- Job: a closed ring of spring that presses 64 contact fingers inward onto a conductor. Two such springs share each end of the fingers.
- Seats: round grooves of 3.25 mm radius in the fingers' backs. The floor lies at a radius of about 67 mm at rest, 68.5 mm in service and 70.2 mm for a moment during fitting.
- Fingers stand in pairs 6 mm thick, at 10.4° pitch or wider.
- Force: at least 7.5 N on every finger in service, from each spring.
- The next spring lies at least 7.7 mm away, centre to centre.
- The ring must be opened for assembly and closed by hand, without loose pieces. Its joint must leave coils on every finger, so that none goes without force.
- It encircles 3150 A at 50 Hz, in indoor air.
- 48,000 a year.

At 10.4° pitch a pair receives 0.1815 of the spring's tension, so 7.5 N a finger needs at least 83 N.

I wind 1.6 mm stainless 301 wire to 6.5 mm, which fills the seats and leaves at least 1.2 mm between its coils and the next spring's. The upright hook stands 0.7 mm proud of the coils and leaves about 0.5 mm, so the joints of neighbouring springs must not lie side by side. With 250 coils the rate is 70,000·1.6⁴/(8·4.9³·250) = 1.95 N/mm. Close wound, it is 407 mm long; in service it is stretched to 451 mm. With 30 N of initial tension it pulls 115 N, or 10.4 N a finger.

A wire former coils it and bends a hook at each end; stress relief follows. The hooks wrap 170°, which leaves a mouth for the other's wire, and stand at right angles so that they link. The joint takes 6° of the ring, about 7 mm. Centred between two pairs, it laps the fingers beside it by less than 0.5 mm, so both keep their coils.

The hooks are the weak point: 980 MPa in service, 53% of the wire's 1,850 MPa. Hard-drawn 301 may be slightly magnetic, so its heating needs a test.

The model, in build123d:

```python
"""Garter spring. An extension spring, closed into a ring by linking its hooks."""

from itertools import pairwise
from math import atan, cos, pi, radians, sin
from build123d import *

WIRE, COIL_D, COILS, OVER_SPRINGS = 1.6, 6.5, 250, 147
GARTER_R, COIL_R = (OVER_SPRINGS - COIL_D) / 2, (COIL_D - WIRE) / 2
JOINT_ANGLE, HOOK_NECK, HOOK_WRAP = 6, 2, 170  # a hook's mouth passes the other hook's wire


def polar(r, angle, z=0):
    return Vector(r * cos(radians(angle)), r * sin(radians(angle)), z)


def hook(start, heading):
    """From the last coil the wire turns toward the joint, loops across the coil's axis and returns to the coil."""
    centre = Vector(start.X, start.Y).normalized() * GARTER_R
    along = heading.cross(centre - start).normalized()
    across = (centre - start - heading * HOOK_NECK).normalized()
    neck_end = start + (heading + along) * HOOK_NECK
    tip = neck_end + (across * (1 - cos(radians(HOOK_WRAP))) + along * sin(radians(HOOK_WRAP))) * COIL_R
    return [Edge.make_tangent_arc(start, heading, neck_end), Edge.make_tangent_arc(neck_end, along, tip)]


def spring_arcs():
    """The wire's centre line: a hook, right-hand half coils under and over the ring's plane, and a hook."""
    step = (360 - JOINT_ANGLE) / (2 * COILS)
    points = [polar(GARTER_R + COIL_R * (-1) ** k, JOINT_ANGLE / 2 + k * step) for k in range(2 * COILS + 2)]
    first, *halves, last = [Edge.make_tangent_arc(a, (0, 0, -(-1) ** k), b)
                            for k, (a, b) in enumerate(pairwise(points))]
    neck = atan(HOOK_NECK / COIL_R) / pi
    first, last = first.trim(neck, 1), last.trim(0, 0.5 - neck)  # one hook lies flat, the other stands upright
    lead = [arc.reversed() for arc in reversed(hook(first @ 0, -(first % 0)))]
    return [*lead, first, *halves, last, *hook(last @ 1, last % 1)]


arcs = spring_arcs()
with BuildPart() as spring:
    with BuildSketch(Plane(arcs[0] @ 0, z_dir=arcs[0] % 0)):
        Circle(WIRE / 2)
    sweep(path=Wire(arcs), clean=False)

result = spring.part
```
